Design the floor of a 69 kg indoor delivery robot; everything bolts to it. Datum: drive-axle centre, x rearward, millimetres. Top face 36.35 above the floor; shell inside 551 × 517.

Passing through:
- tyres 173 × 45 at (0, ±190)
- axle clamps 64 × 40 at (9, ±139), fitted from below
- castors sweeping 116 diameter at (±190, ±162)
- driver tray 88 × 166 at (−155, 0)
- lidar 54 × 54 on its bracket 44 × 83, both at (−228, 0), fitted from below
- 17 mm drainpipes at (108, ±142)

Screwed from below:
- M6 columns (±52, ±228), (±97.5, 0)
- M6 pivot blocks (−104 and −85, ±131 and ±147)
- M8 rods (62, ±139)

Screwed into it:
- M5: rear castor seats, 30 × 164 pattern about each castor, long axis 35° off y, front end outward; panel (230, ±40)
- M4: skirt (±88, ±228); cradle (±96, ±40); trays (±155 ±55, ±72); lidar (−228 ±12, ±53); resistor (77, −85), (27, −97)

Body load 570 N between the pivot pins at x = −117 and the rear castors' wheels, which trail to x = 215. 3,000 a year.

This part is a datum with many openings and threads, so I make it one flat plate: laser cut, then drilled and tapped in a jig. At 3,000 a year a blanking die of this size is hard to repay.

The thickness is 6.35 mm in 6061-T6. It gives an M5 screw 1.27 diameters of thread, so no inserts are needed. Beside the axles 216 mm of width remains between the openings. With 570 N in the middle of a 332 mm span, the moment is 47 N m and the stress there at most 33 MPa.

The outline stays 1 mm inside the shell. The castor openings are 122 mm, 3 mm clear of the sweep. Each wheel opening is 183 × 55 mm and widens inward beside the axle, so that first the clamp and then the motor can come out downward. The driver's opening runs into the lidar's, as the two lie that close. Columns, pivot blocks and stop rods get clearance holes, because their screws or nuts come from below.

CAD program (build123d, mm):

```python
"""Bottom plate. Castors, hub motors, lidar and motor driver come out downward through its openings. The origin lies on the floor, under the drive axle's centre."""

import math
from build123d import *

SIDES = (-1, 1)  # left, right
CORNERS = ((-1, -1), (-1, 1), (1, -1), (1, 1))
WALL = 2.5
SKIRT = ((25, 279, 262), (156, 265, 249))
END_R, CORNER_Y = 900, 150
PANEL_X = 250
DRAINS = [(108, 142 * s) for s in SIDES]  # drainpipes that pass down through the plate
PLATE_Z = 30
PLATE_T = 6.35
THIN_T = 1.52
PLATE_TOP = PLATE_Z + PLATE_T
BATTERY = (176, 140, 104)
POST_D = 18
POSTS = [(52 * i, 228 * j) for i, j in CORNERS] + [(i * ((BATTERY[0] + POST_D) / 2 + 0.5), 0) for i in SIDES]  # the middle two are the battery's end stops
SKIRT_SCREWS = [(88 * i, 228 * j) for i, j in CORNERS]
CRADLE_SCREWS = [(96 * i, 40 * j) for i, j in CORNERS]
LIDAR_X = -228
LIDAR_SPAN, LIDAR_FEET = 80, [(LIDAR_X + 12 * i, 53 * j) for i, j in CORNERS]
PANEL_FEET = [(PANEL_X - 20, 40 * s) for s in SIDES]
RESISTOR, RESISTOR_HOLES, RESISTOR_AT = (60, 24, 12), 50, (52, -91)  # the brake's, on the bottom plate
CASTOR_AT = (190, 162)
CASTOR_H = 85
SEAT_SPAN = 126
SEAT_FEET = (82, 15)
SEAT_TURN = 35
TRACK = 380
WHEEL_R = 86.5
ARM_Y = 139
PIVOT_BLOCK = (50, 30, 25)
PIN_AHEAD = 14
PIVOT = (-117, PLATE_TOP + PIVOT_BLOCK[2] / 2 - WHEEL_R)
CAP, CAP_X = (64, 40, 15), 9  # the axle clamp: its size, and how far its middle lies behind the axle
BLOCK_SCREWS = [(x, 8 * s) for x in (-1, 18) for s in SIDES]
ROD_X = 62
BAY_X, BAY_WALLS, BAY_SCREWS = 155, (88, 166, 60), [(55 * i, 72 * j) for i, j in CORNERS]  # the trays of power board and driver
CLEAR = {3: 3.4, 4: 4.5, 5: 5.5, 6: 6.6, 8: 8.4}
UP, DOWN = (0, 0, 1), (0, 0, -1)


def spot(place, x=0, y=0, z=0):
    """Where a point of a placed frame lies."""
    return tuple((place * Pos(x, y, z)).position)


def mirrored(half):
    """A whole outline from its half on the side of +x."""
    return [*half, *((-p[0], *p[1:]) for p in reversed(half))]


def outline(corners):
    """A flat face within corners (x, y) or (x, y, radius)."""
    points, turns, edges = [Vector(*c[:2]) for c in corners], [], []
    for k, (corner, p) in enumerate(zip(corners, points)):
        if len(corner) < 3 or corner[2] <= 0:
            turns.append((p, p))
            continue
        back, on = (points[k - 1] - p).normalized(), (points[(k + 1) % len(points)] - p).normalized()
        half = math.radians(back.get_angle(on)) / 2
        reach = corner[2] / math.tan(half)
        turns.append((p + back * reach, p + (back + on).normalized() * corner[2] * (1 / math.sin(half) - 1), p + on * reach))
    for turn, following in zip(turns, turns[1:] + turns[:1]):
        if len(turn) == 3:
            edges.append(Edge.make_three_point_arc(*turn))
        if (following[0] - turn[-1]).length > 1e-6:
            edges.append(Edge.make_line(turn[-1], following[0]))
    face = Face(Wire(edges))
    return face if face.normal_at().Z > 0 else -face


def oblong(width, height, radius=0, at=(0, 0)):
    """Corners of a rounded rectangle."""
    return [(at[0] + i * width / 2, at[1] + j * height / 2, radius) for i, j in ((1, -1), (1, 1), (-1, 1), (-1, -1))]


def prism(plane, corners, start, end):
    return Solid.extrude(plane.offset(start) * outline(corners), plane.z_dir * (end - start))


def peg(at, along, length, d, end_d=None):
    """A cylinder, or a cone that ends at end_d."""
    plane = Plane(at, z_dir=along)
    return Solid.make_cone(d / 2, end_d / 2, length, plane) if end_d else Solid.make_cylinder(d / 2, length, plane)


def cut(*tools):
    add(list(tools), mode=Mode.SUBTRACT)


def bores(points, d, start=-5, end=300):
    """Upright holes at (x, y)."""
    return [peg((x, y, start), UP, end - start, d) for x, y in points]


RODS = [Pos(ROD_X, s * ARM_Y, 0) for s in SIDES]
CASTORS = [Pos(i * CASTOR_AT[0], j * CASTOR_AT[1], CASTOR_H) for i, j in CORNERS]
SEATS = [Pos(CASTOR_AT[0], s * CASTOR_AT[1], PLATE_TOP) * Rot(0, 0, SEAT_TURN * s) for s in SIDES]
BLOCKS = [Pos(PIVOT[0] + PIN_AHEAD, s * ARM_Y, PLATE_TOP) for s in SIDES]
BRAKE = Pos(*RESISTOR_AT, PLATE_TOP)
FLIP = Rot(180, 0, 0)
BAYS = [Pos(BAY_X, 0, PLATE_TOP), Pos(-BAY_X, 0, PLATE_Z - THIN_T)]  # one stands on the plate, the other hangs in it


def plan(rows, z, inset=0):
    """The base's outline at height z, as a wire: straight sides, round corners, bulging ends."""
    (z0, *low), (z1, *high) = rows
    x, y = (a + (b - a) * (z - z0) / (z1 - z0) - inset for a, b in zip(low, high))
    r = y - CORNER_Y
    angle = math.asin(CORNER_Y / (END_R - r))
    centre = x - END_R + (END_R - r) * math.cos(angle)
    a, b, c = ((centre + r * math.cos(t), CORNER_Y + r * math.sin(t)) for t in (angle, angle / 2 + math.pi / 4, math.pi / 2))
    edges = []
    for s in SIDES:
        at = lambda p, i, j: Vector(s * i * p[0], s * j * p[1], z)
        edges += [Edge.make_three_point_arc(at(c, 1, -1), at(b, 1, -1), at(a, 1, -1)), Edge.make_three_point_arc(at(a, 1, -1), at((x, 0), 1, 1), at(a, 1, 1)),
                  Edge.make_three_point_arc(at(a, 1, 1), at(b, 1, 1), at(c, 1, 1)), Edge.make_line(at(c, 1, 1), at(c, -1, 1))]
    return Wire(edges)


def seat_feet():
    return [seat * Pos(j * SEAT_FEET[1], i * SEAT_FEET[0], 0) for seat in SEATS for i, j in CORNERS]


def block_screws():
    return [spot(place, *p)[:2] for place in BLOCKS for p in BLOCK_SCREWS]


def bay_screws():
    return [bay * Pos(*p) * side for bay, side in zip(BAYS, (Pos(0, 0, THIN_T), FLIP)) for p in BAY_SCREWS]


def resistor_screws():
    return [spot(BRAKE, s * RESISTOR_HOLES / 2, s * RESISTOR[1] / 4)[:2] for s in SIDES]


wheel = mirrored([(WHEEL_R + 5, TRACK / 2 - 28, 8), (WHEEL_R + 5, TRACK / 2 + 27, 8)])
front, rear = (CAP_X + s * (CAP[0] / 2 + 4) for s in SIDES)
well = [(rear, ARM_Y - 31, 6), (rear, wheel[0][1], 6), *wheel, (front, wheel[0][1], 6), (front, ARM_Y - 31, 6)]
with BuildPart() as plate:
    extrude(Face(plan(SKIRT, PLATE_TOP, WALL + 1)), PLATE_T, DOWN)
    cut(*bores([spot(castor)[:2] for castor in CASTORS], SEAT_SPAN - 4), *bores(DRAINS, 18.5))
    cut(*(prism(Plane.XY, [(x, s * y, r) for x, y, r in well], 0, 50) for s in SIDES), prism(Plane.XY, oblong(60, LIDAR_SPAN + 8, 4, (LIDAR_X, 0)), 0, 50))
    cut(prism(Plane.XY, oblong(BAY_WALLS[0] + 2, BAY_WALLS[1] + 2, 1, (-BAY_X, 0)), 0, 50))
    cut(*bores([*POSTS, *block_screws()], CLEAR[6]), *bores([spot(rod)[:2] for rod in RODS], CLEAR[8]), *bores(resistor_screws(), 4))
    cut(*bores([*(spot(foot)[:2] for foot in seat_feet()), *PANEL_FEET], 5), *bores([*SKIRT_SCREWS, *LIDAR_FEET, *CRADLE_SCREWS, *(spot(place)[:2] for place in bay_screws())], 4))

result = plate.part
```
